A hollow shaft carries the drive of a robot's wrist from a belt pulley at the elbow to a gear at the forearm's end. Datum: the pulley's rear face; distances forward, mm.

- Pulley, bore 20, 0 to 19, with a key 4 × 12 centred at 11.
- Ball bearings 20 × 32 × 7 at 28 to 35 and 349 to 356. A spring pushes the rear one forward with 90 N; the shaft passes this to the front one.
- Seals: for a 20 shaft at 22 to 26; for a 22 shaft at 62 to 66 and 343 to 347.
- Driven gear: 93 teeth, module 0.8, at 369 to 379, centre distance 46.
- Through the middle runs another shaft, 9.53 across, 8 at the rear, where a seal 8 × 14 × 4 sits between the two. Its pulley ends at −3, its pinion starts at 382.

The shaft enters from behind, through the fitted front bearing. Torque 1.6 N m, 1,410 rpm, oil. Yearly: 100.

Drawn 42CrMo4 tube saves drilling a 381 mm bore. Its 22.2 mm outside stays as drawn between the ground seats, and its 11.1 mm bore clears the inner shaft by 0.8 mm.

A centre distance of 46 mm gives the pinion 22 teeth. I hob it into the shaft itself: at 19.2 mm over the tips it passes the 20 mm front bearing. It is 12 mm wide for a 10 mm wheel. A 15.2 mm neck behind it, just below the tooth roots, lets the hob run out. There the wall is only 2 mm, yet 1.6 N m shears it at only about 3 MPa.

Shoulders at both bearing seats pass the spring's push along the shaft. The seal tracks are ground and induction-hardened. The rear mouth is bored to 14 mm, 4 mm deep, for the seal between the shafts.

The model, in CadQuery:

```python
"""Outer shaft. Z points forward; the pulley's rear face, the brief's datum, is at Z = 100."""

import math
import cadquery as cq

KEYS = {2: (2, 1.2, 1), 3: (3, 1.8, 1.4), 4: (4, 2.5, 1.8), 5: (5, 3, 2.3), 8: (7, 4, 3.3)}  # DIN 6885 by width: height, depth in shaft and hub
SNUG = 0.01
BACKLASH = {0.8: 0.035, 1: 0.035, 1.25: 0.025, 1.5: 0.04, 2: 0.04, 2.5: 0.05}  # off each spur tooth, by module


def polar(radius, angle):
    return radius * math.cos(math.radians(angle)), radius * math.sin(math.radians(angle))


def stepped(outside, inside, edge=0.5):
    """Half section of a round piece from rows (diameter, from, to), with a lead-in on every outer corner."""
    points = [(d / 2, z) for d, a, b in outside for z in (a, b)]
    points += [(d / 2, z) for d, a, b in inside for z in (a, b)][::-1]
    profile = []
    for a, p, b in zip(points[-1:] + points, points, points[1:] + points[:1]):
        if (p[0] - a[0]) * (b[1] - p[1]) > (p[1] - a[1]) * (b[0] - p[0]):
            c = min(edge, 0.4 * math.dist(a, p), 0.4 * math.dist(b, p))
            profile += [tuple(u + (v - u) * c / math.dist(p, q) for u, v in zip(p, q)) for q in (a, b)]
        else:
            profile.append(p)
    return profile


def half_tooth(module, teeth, radius, backlash):
    """Half the angle, in degrees, that a 20 degree involute tooth takes at a radius."""
    pressure = math.radians(20)
    here = math.acos(min(1, module * teeth / 2 * math.cos(pressure) / radius))
    return math.degrees((math.pi / 2 - backlash / module) / teeth + math.tan(pressure) - pressure - math.tan(here) + here)


def tip_diameter(gear):
    return gear[0] * (gear[1] + 2)


def spur_teeth(gear):
    """The gaps of a spur gear (module, teeth, from, to); a tooth stands on +X."""
    module, teeth, start, end = gear
    root, tip = module * (teeth / 2 - 1.25), module * (teeth / 2 + 1.1)
    foot = module * teeth / 2 * math.cos(math.radians(20))
    flank = [(r, half_tooth(module, teeth, r, BACKLASH[module])) for r in (foot, (foot + tip) / 2, tip)]
    pitch = 360 / teeth
    gaps = cq.Workplane("XY", origin=(0, 0, start)).circle(tip + module)
    for k in range(teeth):
        rising, falling = ([polar(r, k * pitch + side * half) for r, half in flank] for side in (-1, 1))
        before, after = k * pitch + flank[0][1], (k + 1) * pitch - flank[0][1]
        gaps = gaps.lineTo(*rising[0]) if k else gaps.moveTo(*rising[0])
        gaps = (
            gaps.threePointArc(rising[1], rising[2])
            .lineTo(*falling[2])
            .threePointArc(falling[1], falling[0])
            .lineTo(*polar(root, before))
            .lineTo(*polar(root, after))
        )
    return gaps.close().extrude(end - start)


def keyseat(diameter, key):
    """A key's seat (width, length, middle) on the +X side of a shaft."""
    width, length, middle = key
    depth = KEYS[width][1]
    return cq.Workplane("YZ", origin=(diameter / 2 - depth, 0, middle)).slot2D(length, width, 90).extrude(depth + 0.1)


MAIN_SEAT = 9
MAIN_TOP = 34
BEARINGS = {"6204": (20, 47, 14), "NUP205": (25, 52, 15), "main": (150, 210, MAIN_TOP - MAIN_SEAT), "71820": (100, 125, 13), "6900": (10, 22, 6),
            "6804": (20, 32, 7), "608": (8, 22, 7), "6000": (10, 26, 8), "6809": (45, 58, 7), "6902": (15, 28, 7), "71905": (25, 42, 9),
            "HK1312": (13, 19, 12), "HK1812": (18, 24, 12)}
BELL_FLOOR = 456
OUTER_PULLEY_KEY = (4, 12, 111)
WRIST_PINION = (0.8, 22, 468, 480)
SPRING_SEAT, WAVE_SPRING = 126, (27.5, 31.6, 0.4, 2)  # inside, outside, strip, fitted height
REAR_BEARING = SPRING_SEAT + WAVE_SPRING[3]
REAR_SHOULDER = REAR_BEARING + BEARINGS["6804"][2]
OUTER_SHAFT = stepped([(20 + SNUG, 99, REAR_SHOULDER), (21.95, REAR_SHOULDER, 169), (22.225, 170, 439), (21.95, 440, 449), (20 + SNUG, 449, BELL_FLOOR), (15.2, BELL_FLOOR, 468),
                       (tip_diameter(WRIST_PINION), 468, 480)], [(14, 99, 103), (11.112, 103, 480)], 0.3)

shaft = (
    cq.Workplane("XZ")
    .polyline(OUTER_SHAFT)
    .close()
    .revolve(360, (0, 0), (0, 1))
    .cut(keyseat(20, OUTER_PULLEY_KEY))
    .cut(spur_teeth(WRIST_PINION))
)

result = shaft
```
